A cable chain has to end beside a vertical slide unit that travels sideways at up to 800 mm/s. Design the bracket that ties the chain's moving end to the unit.

Datum: the unit's centreline (x to the right) and its front pair of screws (y rearward). All seats lie in one horizontal plane.

- Unit's end plate: M4 threads at x ±34, y 0.
- Motor box, its top in the same plane, reaching to x ±54 and y 102: M4 nuts at x 14 and 38, y 84.
- Chain end, hanging under the plane: two M3 screws from below at x 91, y 117 and 131.
- Air tubes leave the chain and rise through the plane between x 5 and 50, behind y 114. Keep that space open.

Chain, cables and jerks come to 20 N at the chain's screws. Indoor use; 300 a year.

All the seats share one plane, so a flat plate will do: 5052-H32, 3 mm, cut by laser with no folds and then anodised.

A tongue 84 mm wide reaches forward to the end plate. The body runs right to x 128 and covers the chain's end. On the left the plate stops at y 94, still over the motor box, and it steps back obliquely to y 142 on the right, so the tubes rise past its edge.

The chain's screws are 37 mm outside the box's edge. There 20 N gives 740 N mm on a section about 79 mm wide: 740 / (79 x 9 / 6) = 6 MPa, with a sag of some 0.03 mm. Thinner sheet would carry that too, but the M3 screws thread straight into the plate, and 3 mm gives them six turns. The four M4 holes are plain clearance holes. The M3 threads follow in a jig.

The part in CadQuery (millimetres):

```python
"""Chain bracket. The unit's centreline is x = 0, its front pair of screws y = 476, and the plane of the seats z = 0."""

import cadquery as cq

CLEAR = {3: 3.4, 4: 4.5, 5: 5.5, 6: 6.6, 8: 9}
BASE_HALF = 357
X_HOME = 93
HEAD_X = X_HOME - BASE_HALF
Z_HALF = 53
LINK = 22
LINKS_LYING, LINKS_UPPER = 15, 12
CHAIN_X, CHAIN_Y = -219, 600
CHAIN_END_X = CHAIN_X + (LINKS_LYING - LINKS_UPPER) * LINK
CHAIN_SCREW_X, CHAIN_SCREW_Y = 20, 7
BOX_REAR = 578
BRACKET_X, BRACKET_Y, BRACKET_T = (0, 128), (495, 618), 3
BRACKET_SCREWS, TONGUE_HALF, TONGUE_FRONT, TONGUE_SCREWS = [(14, 560), (38, 560)], 42, 468, [(-34, 476), (34, 476)]  # on the box; on the Z unit


def bracket_chain_screws():
    x = CHAIN_END_X - HEAD_X - CHAIN_SCREW_X
    return [(x, CHAIN_Y - CHAIN_SCREW_Y), (x, CHAIN_Y + CHAIN_SCREW_Y)]


def prism(points, height):
    """A polygon, extruded; a point's third number is the radius of its corner."""
    body = cq.Workplane("XY").polyline([(x, y) for x, y, _ in points]).close().extrude(height)
    for x, y, radius in points:
        corner = cq.selectors.NearestToPointSelector((x, y, height / 2))
        body = body.edges("|Z").edges(corner).fillet(radius)
    return body


(left, right), (front, rear) = BRACKET_X, BRACKET_Y
tongue = [(-TONGUE_HALF, front, 3), (-TONGUE_HALF, TONGUE_FRONT, 3), (TONGUE_HALF, TONGUE_FRONT, 3), (TONGUE_HALF, front, 8)]
plate = tongue + [
    (right, front, 8),
    (right, rear, 3),
    (Z_HALF + 20, rear, 3),
    (Z_HALF, BOX_REAR - 8, 8),
    (left, BOX_REAR - 8, 3),
    (left, front, 8),
]

result = (
    prism(plate, BRACKET_T)
    .faces(">Z").workplane(origin=(0, 0, 0))
    .pushPoints(BRACKET_SCREWS + TONGUE_SCREWS)
    .hole(CLEAR[4])
    .faces(">Z").workplane(origin=(0, 0, 0))
    .pushPoints(bracket_chain_screws())
    .hole(3)
)
```
